- The arm and hand of a small figure. It is also the connecting rod between a crank and his rocking body.
- Datum: shoulder axis.
- The shoulder turns on a 4 mm sleeve, between a washer and a screw head 1.4 mm apart.
- The hand rides on a 3 mm steel crank pin, parallel to the shoulder axis and 33.9 mm from it.
- The pin moves up to 0.8 mm along its own axis.
- Force along the part: up to 5 N, push and pull, once per turn.
- It should look like a sleeve and a hand. Damp air; an occasional drop of oil.
- Make 200 a year.

The gap at the shoulder is only 1.4 mm, so the arm is a flat strip. I take 0.8 mm brass, which leaves 0.6 mm of side play, runs well on a steel pin and doesn't rust. It is laser cut, so the shape costs nothing extra.

The strip is 11 mm wide with its shoulder corners clipped by 3 mm. It stops 5 mm short of the pin's centre, where a 12 mm round hand takes over. That leaves a wrist 6.6 mm wide, which looks like a cuff, and 5 N there is only about 1 MPa.

The holes are 4.3 mm for the sleeve and 3.3 mm for the pin. Each has 0.3 mm of play, so the joints stay free and the pin can slide through the hand.

The part in FreeCAD (millimetres):

```python
"""Arm. The shoulder at the origin, the hand along x."""

import math

import FreeCAD as App
import Part
from FreeCAD import Vector

STRIP_T = 17
REAR_POST_X = 54
POST_TOP = 94
BRACKET_T = 14
BRACKET_X = REAR_POST_X + STRIP_T / 2
SHEET_T = 0.8
TAB_HOLE_H = 8
WIRE_HOLE = 3.3
SHAFT_Z = POST_TOP + TAB_HOLE_H
THROW = 11
LEGS_T = 14
LEGS_Y = 35
LEGS_RISE = 2
LEGS_X, LEGS_Z = BRACKET_X + BRACKET_T, STRIP_T + LEGS_RISE
HIP_H = 66.5
SLEEVE_HOLE = 4.3
ARM_WASHER_T = 0.8
TORSO_T = 5
SHOULDER = (5, 38)
ARM_W, ARM_CLIP, HAND_D, WRIST = 11, 3, 12, 5
LEAN = math.radians(35)
CRANK_ANGLE = math.radians(187)
TORSO_X = LEGS_X + (LEGS_T - TORSO_T) / 2
ARM_X = TORSO_X + TORSO_T + ARM_WASHER_T
HIP_AT = Vector(TORSO_X, LEGS_Y, LEGS_Z + HIP_H)
SHOULDER_AT = HIP_AT + Vector(
    ARM_X - TORSO_X,
    SHOULDER[0] * math.cos(LEAN) - SHOULDER[1] * math.sin(LEAN),
    SHOULDER[0] * math.sin(LEAN) + SHOULDER[1] * math.cos(LEAN),
)
HAND_AT = Vector(ARM_X, 0, SHAFT_Z) + Vector(
    0, THROW * math.cos(CRANK_ANGLE), THROW * math.sin(CRANK_ANGLE)
)
ARM_L = (HAND_AT - SHOULDER_AT).Length

outline = Part.makePolygon([
    Vector(-ARM_W / 2, ARM_CLIP - ARM_W / 2, 0),
    Vector(ARM_CLIP - ARM_W / 2, -ARM_W / 2, 0),
    Vector(ARM_L - WRIST, -ARM_W / 2, 0),
    Vector(ARM_L - WRIST, ARM_W / 2, 0),
    Vector(ARM_CLIP - ARM_W / 2, ARM_W / 2, 0),
    Vector(-ARM_W / 2, ARM_W / 2 - ARM_CLIP, 0),
    Vector(-ARM_W / 2, ARM_CLIP - ARM_W / 2, 0),
])
strip = Part.Face(outline).extrude(Vector(0, 0, SHEET_T))
hand = Part.makeCylinder(HAND_D / 2, SHEET_T, Vector(ARM_L, 0, 0))

sleeve_hole = Part.makeCylinder(SLEEVE_HOLE / 2, SHEET_T)
wire_hole = Part.makeCylinder(WIRE_HOLE / 2, SHEET_T, Vector(ARM_L, 0, 0))

arm = strip.fuse(hand).removeSplitter().cut(sleeve_hole).cut(wire_hole)

result = arm
Part.show(result)
```
